One of two uprights of a library ladder that leans 13 degrees from vertical. Distances marked * run along its centreline from the floor.

1. Five level treads, each 80 deep and 19 thick with edges rounded to 6 mm, have their tops 297, 586, 875, 1164 and 1453 above the floor.
2. A steel hook, lined with 2 mm felt, hangs over a 35 mm bar centred 1977 above the floor. Its leg, 18 wide and 8 thick, lies on the rear edge from 1946* to 2046*. Its holes for 4 mm screws are at 1956* and 1991*.
3. A flat rubber pad, 3 thick and 85 long, goes under the foot.
4. A climber standing at one end of a tread brings 1110 N. If the feet slip while the climber stands there, the hook on that side pulls with up to 1110 N.
5. The whole ladder may weigh 9 kg, so aim for 2.5 kg here.
6. Hands slide along it. It is painted black.
7. 40 a year.

Weight and stiffness point to a hard, straight-grained wood. Maple, 89 x 19, comes to about 2.4 kg.

Each tread end sits in a housing 9 deep, turned 13 degrees so that the tread is level. The housings stop 4.5 mm short of both edges, so they do not show. Their lower shoulder bears 1110 N on about 80 x 9 mm, or 1.5 MPa. Three 5 mm screws through each housing, sunk under 12 mm plugs, hold the joint closed.

The foot is cut at the same angle and shortened by the pad's 3 mm, so the pad lies flat and the treads keep their heights.

The head is a half round centred at 2004*, which keeps 13 mm of straight edge above the upper hook screw. The hook's pilot holes go 29 deep into the rear edge. Long edges and head are rounded to 3 mm for the hands.

CAD program (FreeCAD, mm):

```python
"""Ladder side right."""

from math import cos, radians, sin

import FreeCAD as App
import Part
from FreeCAD import Vector

FIT = 0.2  # play of a glued joint
EASE = 1  # play of a board that only fills a space
BAR_D = 35  # 1 3/8 inch dowel stock, clear, its grain straight within 1 in 15
BAR_Z = 1977
LEAN = 13
STRING_W, STRING_T, STRING_R = 89, 19, 3
HEAD_AT = 2004  # centre of the round head, along the side
TREAD_W, TREAD_T, TREAD_R = 80, 19, 6
TREAD_DADO = 9  # the housings brace the ladder sideways
TREAD_FIRST, TREAD_RISE, TREADS = 297, 289, 5
TREAD_Z = [TREAD_FIRST - TREAD_T / 2 + TREAD_RISE * i for i in range(TREADS)]
TREAD_SCREW_Y = (-25, 0, 25)
PLUG_D, PLUG_L = 12, 3  # sanded flush and painted over
PAD_T = 3
LINER_T = 2
HOOK_T = 8
HOOK_R = BAR_D / 2 + LINER_T + EASE  # drops freely over a painted, swollen bar
HOOK_SCREW_X = (-90, -55)  # from the bend's centre
SIN, COS = sin(radians(LEAN)), cos(radians(LEAN))
HOOK_OFF = STRING_W / 2 + HOOK_T + HOOK_R
BAR_OFF = HOOK_OFF - EASE  # the hook's lined leg leans on the bar
HOOK_AT = (BAR_Z + BAR_OFF * SIN) / COS
TREAD_AT = [(z / COS, 0) for z in TREAD_Z]
TREAD_SCREWS = [(x + y * SIN, y * COS) for x, _ in TREAD_AT for y in TREAD_SCREW_Y]
SCREWS = {"Tread": (5, 50), "Hook": (4, 35)}
SCREW_GRIP = {"Tread": STRING_T - TREAD_DADO - PLUG_L, "Hook": HOOK_T}
PILOT = {use: (0.7 * d, length - SCREW_GRIP[use] + 2) for use, (d, length) in SCREWS.items()}  # diameter, depth
SCREW_D = {use: d for use, (d, length) in SCREWS.items()}
SCREW_PLAY = 0.5


def string_outline():
    """A ladder side: its foot is cut to lie flat on its pad, and its head is round."""
    half = STRING_W / 2
    foot, heel = PAD_T / COS, half * SIN / COS
    top_head = Vector(HEAD_AT, half, 0)
    top_foot = Vector(foot + heel, half, 0)
    low_foot = Vector(foot - heel, -half, 0)
    low_head = Vector(HEAD_AT, -half, 0)
    edges = [
        Part.LineSegment(top_head, top_foot).toShape(),
        Part.LineSegment(top_foot, low_foot).toShape(),
        Part.LineSegment(low_foot, low_head).toShape(),
        Part.Arc(low_head, Vector(HEAD_AT + half, 0, 0), top_head).toShape(),
    ]
    return Part.Face(Part.Wire(edges))


def tread_housings():
    width, length = TREAD_T + FIT, TREAD_W + FIT
    housing = Part.makeBox(width, length, TREAD_DADO, Vector(-width / 2, -length / 2, STRING_T - TREAD_DADO))
    corners = [edge for edge in housing.Edges if edge.BoundBox.ZLength > TREAD_DADO / 2]
    housing = housing.makeFillet(TREAD_R, corners).rotated(Vector(0, 0, 0), Vector(0, 0, 1), -LEAN)
    return [housing.translated(Vector(x, y, 0)) for x, y in TREAD_AT]


def tread_screw_holes():
    """Plugged and countersunk from the outer face."""
    head_r = SCREW_D["Tread"]
    hole_r = (SCREW_D["Tread"] + SCREW_PLAY) / 2
    plug = Part.makeCylinder(PLUG_D / 2, PLUG_L)
    sink = Part.makeCone(head_r, hole_r, head_r - hole_r, Vector(0, 0, PLUG_L))
    shank = Part.makeCylinder(hole_r, STRING_T)
    hole = plug.multiFuse([sink, shank])
    return [hole.translated(Vector(x, y, 0)) for x, y in TREAD_SCREWS]


def hook_pilots():
    d, depth = PILOT["Hook"]
    return [
        Part.makeCylinder(d / 2, depth, Vector(HOOK_AT + x, STRING_W / 2, STRING_T / 2), Vector(0, -1, 0))
        for x in HOOK_SCREW_X
    ]


side = string_outline().extrude(Vector(0, 0, STRING_T))
long_edges = [
    edge for edge in side.Edges
    if edge.BoundBox.ZLength < STRING_T / 2 and edge.CenterOfMass.x > STRING_W
]
side = side.makeFillet(STRING_R, long_edges)
side = side.cut(tread_housings())
side = side.cut(tread_screw_holes())
side = side.cut(hook_pilots())

result = side.removeSplitter()
Part.show(result)
```
